- Holds the motor in a robot joint and clamps the gear to the link. z = 0 is the link's seat, + toward the output.
- Link: seat with a 120 mm hole, inside a 142.1 mm bore. Twelve M5 on a 132 mm circle from 15°; a 5 mm dowel at 90° keys the joint.
- Gear: its fixed brim starts at z = 6, with a 115 mm bore, and shares those screws. Two more M5, at 0° and 180°, hold gear and bearing on before fitting. The gear's bearing centres the drive in the link.
- Stator: 85 mm, from z = -32.5 to -6.5, with windings 5.5 mm beyond each end.
- Shaft seal: 55 × 63 × 5 mm, from z = 1.5.
- End shield: at z = -40.5, 85 mm spigot, four M3 on a 92 mm circle from 18°.
- 430 N m peak through the screws. The motor's heat must reach the link. 2,000 a year.

It is a tube with a flange, and it must lead heat, so I turn it from thick-walled 6061-T6 tube in two set-ups.

The stator is bonded into an 85.05 mm bore against a 1 mm shoulder, and the end shield's spigot enters the same bore, so motor and rear bearing share one centre. The tube is 99 mm outside and passes the link's hole. Its 7 mm wall leaves 2 mm of metal each side of the M3 threads.

The flange is 6 mm thick and lies between gear and link. At 430 N m each of the twelve screws carries 430 / 0.066 / 12 = 540 N by friction. The flange is only 141.4 mm across: if it touched the link's bore, it would fight the bearing over the centre. A spigot of 114.97 mm, 1.5 mm high, centres it in the gear's brim. The seal sits in a 63 mm bore on the output side, against a thin lip that keeps it off the windings.

The part in build123d (millimetres):

```python
"""Large motor housing."""

import math
from functools import cache
from types import SimpleNamespace
from build123d import *

LEAD_IN = 0.5


class Sizes(SimpleNamespace):
    """A set of named sizes."""
    __hash__ = object.__hash__


CLEARANCE = {2: 2.4, 2.5: 2.9, 3: 3.4, 4: 4.5, 5: 5.5, 6: 6.6}
HEAD = {2: 3.8, 2.5: 4.5, 3: 5.5, 4: 7, 5: 8.5, 6: 10}
PITCH = {2: 0.4, 2.5: 0.45, 3: 0.5, 4: 0.7, 5: 0.8, 6: 1, 10: 0.75, 12: 1}
PLAY = 0.03
DOWEL_GRIP = 0.02
CIRCLIP_PLAY = 0.05
CIRCLIP_LAND = 1
SEAT_SCREWS = 12
SEAT_DOWEL_ANGLE = 90
SPIGOT = 1.5
CUP_FLOOR = 5
CUP_COLLAR = (1.2, 2)
RING_H = 3.5
RING_NOSE = 2
READER = (8, 16, 5)
AIR_GAP = 0.4
SHIELD_START = 18


def drive_size(**sizes):
    """A drive's z is 0 at its seat in the link and rises toward the output; this adds the levels of its stack."""
    s = Sizes(**sizes)
    s.brim_top = s.flange_t + s.brim
    s.race_top = s.brim_top + s.race_h
    s.spline_z = s.race_top + 1
    s.spline_top = s.spline_z + s.spline_h
    s.face = s.spline_top + s.out_t
    s.lip_z = s.race_top + s.m + 0.5
    s.seam = s.lip_z + s.lip_h + 1
    s.cam_z = s.spline_top - 0.5 - s.cam_h
    s.stack_top = -1 - s.coil_h
    s.housing_end = -s.stack - 2 * s.coil_h - 2 - SPIGOT
    s.shield_z = s.housing_end + SPIGOT
    s.bearing_z = s.shield_z - s.rear_bearing[2]
    s.shield_end = s.bearing_z - 2.5
    s.groove_w = s.circlip[0] + CIRCLIP_PLAY
    s.shield_top = s.shield_z + s.groove_w + CIRCLIP_LAND
    s.plate_z = s.shield_end - s.leg
    s.plate_end = s.plate_z - CUP_FLOOR
    s.board_z = s.plate_end - s.board.pillar
    s.tube_end = s.plate_z - s.tail_bearing[2] - RING_NOSE - RING_H - 0.5
    s.cup_bore = s.brake_d + 2 * CUP_COLLAR[0]
    s.reader_r = (s.ring_d + READER[0]) / 2 + AIR_GAP
    s.gear_bore, s.pilot = s.od + s.ease, s.out_d + s.ease  # in the links; bores that are too wide for a boring head are milled, with more play
    s.spot_r = (s.out_pcd + HEAD[s.link_m]) / 2 + 0.4
    return s


TRUNK = Sizes(name="Trunk", core=3.3, earth=3, circle=7, coupling=(36, 18, 9), ear=(12.5, 0), rating="30 A, 60 A for seconds")


def radial(kind, r, angle, turn=0):
    """A plug, with its x, y and turn on a board that lies face down in the drive's frame."""
    return kind, r * math.cos(math.radians(angle)), -r * math.sin(math.radians(angle)), 90 - angle + turn


HEAVY_BOARD = Sizes(name="Large drive board", d=91, hole=14, pcd=84, m=3, pillar=10, bay=(16, 5), leads=TRUNK, posts={"in": 135, "out": 45}, bridges=((32, 38), (33.7, 90), (32, 142)), beneath=(), plugs=dict(
    power_in=radial("Supply plug", 34, 0), power_out=radial("Supply plug", 34, 180, 180), bus_in=radial("Bus plug", 34, -27), bus_out=radial("Bus plug", 34, 207), motor=radial("Phase plug", 20.5, 90),
    brake=radial("Brake plug", 33, 270), motor_encoder=radial("Signal plug", 34, 250), output_encoder=radial("Signal plug", 34, 290)))
LARGE = drive_size(
    name="Large", gear=32, od=142, ease=0.1, pcd=132, m=5, link_m=6, link_n=16, flange_t=6, brim=4, race_h=24, race_d=115, race_bore=88, flex_d=81, seat_bore=120, seat_t=12,
    spline_d=110, spline_h=14, spline_pcd=100, out_d=120, out_t=12, out_pcd=80, lip_h=7, web=9, web_hole=46, post_r=49.5, coupling_pillar=30,
    cam_h=15, cam_pcd=46, cam_m=4, cam_n=6, shaft_bore=28, collar_d=55, collar_h=7, seal=(55, 63, 5), flats=36,
    front_bearing=(35, 47, 7), rear_bearing=(40, 52, 7), tail_bearing=(25, 32, 4), tube_bore=22, circlip=(1.5, 2.3), grooves=(39, 53.5),
    stator_d=85, stack=26, coil_h=5.5, gap_d=63, rotor_bore=51, torque=2.7, housing_d=99, shield_d=99, shield_pcd=92,
    brake_d=76, brake_h=19, brake_pcd=68, brake_torque=3.2, motor_core=3.3, motor_watts=1150, rpm=4400, ring_d=52, leg=25, leg_gap=35, board=HEAVY_BOARD,
    screws=dict(seat=45, hold=30, spline=30, link=20, cam=16, shield=16, brake=25, cup=35),
    grams=dict(flexspline=330, spline=440, cam=340, outer=870, inner=720, stack=329, coils=185, rotor=213, brake=470, disc=45))


def circle_of(d, count, start=0):
    """Points on a bolt circle."""
    turns = [math.radians(start + 360 * k / count) for k in range(count)]
    return [(d / 2 * math.cos(t), d / 2 * math.sin(t)) for t in turns]


def turned(profile, plane=Plane.XY):
    """A body turned about a plane's z from a half section of (radius, z)."""
    with BuildPart() as body:
        with BuildSketch(Plane(plane.origin, plane.x_dir, -plane.y_dir)):
            Polygon(*profile, align=None)
        revolve(axis=Axis(plane.origin, plane.z_dir))
    return body.part


def drills(points, d, z0, z1, plane=Plane.XY):
    """The holes of a pattern, as bodies to take away."""
    return [Solid.make_cylinder(d / 2, abs(z1 - z0), Plane(plane.from_local_coords((x, y, min(z0, z1))), plane.x_dir, plane.z_dir)) for x, y in points]


def tapped(points, m, z, depth, plane=Plane.XY):
    """Blind threads from z, each with its tap drill's run-out."""
    return drills(points, m, z, z + depth, plane) + drills(points, m - PITCH[m], z + depth, z + depth + math.copysign(2 * PITCH[m], depth), plane)


def seat_holes(s):
    return circle_of(s.pcd, SEAT_SCREWS, 180 / SEAT_SCREWS)


def seat_dowel(s):
    return circle_of(s.pcd, 1, SEAT_DOWEL_ANGLE)


def hold_holes(s):
    return circle_of(s.pcd, 2)


def shield_holes(s):
    return circle_of(s.shield_pcd, 4, SHIELD_START)


def motor_housing_profile(s):
    """Its flange stays clear of the link's bore: the roller bearing alone pilots the drive."""
    seal, top, rim, pilot, bore = s.seal[1] / 2, s.flange_t + SPIGOT, s.od / 2 - 0.3, (s.race_d - PLAY) / 2, s.stator_d / 2 + 0.025
    return [(s.collar_d / 2 + 1, 0), (s.collar_d / 2 + 1, SPIGOT), (seal, SPIGOT), (seal, top - LEAD_IN), (seal + LEAD_IN, top), (pilot - 0.3, top), (pilot, top - 0.3), (pilot, s.flange_t),
            (rim, s.flange_t), (rim, LEAD_IN), (rim - LEAD_IN, 0), (s.housing_d / 2, 0), (s.housing_d / 2, s.housing_end), (bore + LEAD_IN, s.housing_end), (bore, s.housing_end + LEAD_IN),
            (bore, s.stack_top), (s.stator_d / 2 - 1, s.stack_top), (s.stator_d / 2 - 1, 0)]


def shield_thread(s):
    return s.screws["shield"] - (s.housing_end - s.shield_end) + 1.5


@cache
def make_motor_housing(s):
    with BuildPart() as housing:
        add(turned(motor_housing_profile(s)))
        add(drills(seat_holes(s), CLEARANCE[s.m], 0, s.flange_t) + drills(hold_holes(s), s.m, 0, s.flange_t), mode=Mode.SUBTRACT)
        add(drills(seat_dowel(s), s.m - DOWEL_GRIP, 0, s.flange_t), mode=Mode.SUBTRACT)
        add(tapped(shield_holes(s), s.board.m, s.housing_end, shield_thread(s)), mode=Mode.SUBTRACT)
    return housing.part


result = make_motor_housing(LARGE)
```
